- Removable cover over the opening through which a technician changes a vehicle's main fuse.
- The opening is 280 wide and 190 high, with 20 mm corners, in an upright 3 mm steel wall.
- Measured from its centre, four flush M6 rivet nuts sit at ±152 across and ±107 up.
- Rain runs down the wall; the units behind stand well back from it.
- Opened a few times a year with one hex key, and leaned on by hand.
- 100 a year.

A cover that comes off so rarely needs no hinge or latch. Four screws cost less and, with fresh medium-strength threadlocker at each closing, don't shake open, so this is a flat plate of 2 mm DC01, laser-cut and powder-coated.

It measures 330 x 240 and laps the wall by 25 all round. The screws sit near the middle of that lap, 12 outside the opening and 13 from the plate's edge, so they press both edges down. Holes of 6.6 allow for the rivet nuts' scatter. Corners of 12 are safe to handle.

There is no gasket. The lap turns most of the rain away, but its upper joint opens towards the water that runs down the wall, and some will creep in. That water runs on down the inside of the plate and the wall, and the units stand well back from both. A pressure washer aimed at the edge could get in and reach further, so washing instructions must say so.

CAD program (build123d, mm):

```python
"""Fuse hatch."""

from functools import cache
from math import radians, sin, tan
from build123d import *

CLEAR = {3: 3.4, 4: 4.5, 5: 5.5, 6: 6.6, 8: 9, 10: 11, 12: 13.5, 14: 15.5, 16: 17.5}  # clearance holes; a hole at the nominal size is tapped
SKIN_T = 2
HATCH = (280, 190)
HATCH_LAP = 25
HATCH_SCREWS = [(y, z) for y in (-152, 152) for z in (-107, 107)]
ADD = Mode.ADD
CUT = Mode.SUBTRACT
HERE = Location()
SKETCH = {"x": Plane.YZ, "y": Plane.XZ, "z": Plane.XY}


def outline(points):
    """A sketch through corners (u, v), or (u, v, radius) where one is rounded."""
    spots = [Vector(*p[:2]) for p in points]
    ends, edges = [], []
    for k, p in enumerate(points):
        here = spots[k]
        back, on = (spots[k - 1] - here).normalized(), (spots[(k + 1) % len(spots)] - here).normalized()
        r, half = p[2] if len(p) > 2 else 0, radians(back.get_angle(on)) / 2
        ends.append((here + back * r / tan(half), here + on * r / tan(half)))
        if r:
            edges.append(Edge.make_three_point_arc(ends[-1][0], here + (back + on).normalized() * (r / sin(half) - r), ends[-1][1]))
    edges += [Edge.make_line(a[1], b[0]) for a, b in zip(ends, ends[1:] + ends[:1]) if (a[1] - b[0]).length > 1e-5]
    return Face(Wire(edges))


def oblong(u0, u1, v0, v1, r=0):
    return [(u0, v0, r), (u1, v0, r), (u1, v1, r), (u0, v1, r)]


def about(u, v, wide, high, r=0):
    return oblong(u - wide / 2, u + wide / 2, v - high / 2, v + high / 2, r)


def prism(axis, points, start, end, mode=ADD, on=HERE):
    """Extrudes an outline along an axis; its u, v are y, z for "x", x, z for "y" and x, y for "z"."""
    way = Vector(*(axis == a for a in "xyz"))
    sketch = on * Pos(way * min(start, end)) * SKETCH[axis].location * outline(points)
    extrude(sketch, amount=abs(end - start), dir=(on * Pos(way)).position - on.position, mode=mode)


def rounds(axis, d, points, start, end, mode=ADD, on=HERE):
    """A cylinder along the axis at each point."""
    way = Vector(*(axis == a for a in "xyz"))
    with Locations(*(on * Pos(way * (start + end) / 2) * SKETCH[axis].location * Pos(*p) for p in points)):
        Cylinder(d / 2, abs(end - start), mode=mode)


def holes(axis, d, points, start, end, on=HERE):
    rounds(axis, d, points, start, end, CUT, on)


@cache
def make_fuse_hatch():
    with BuildPart() as part:
        prism("z", about(0, 0, *(size + 2 * HATCH_LAP for size in HATCH), 12), 0, SKIN_T)
        holes("z", CLEAR[6], HATCH_SCREWS, 0, SKIN_T)
    return part.part


result = make_fuse_hatch()
```
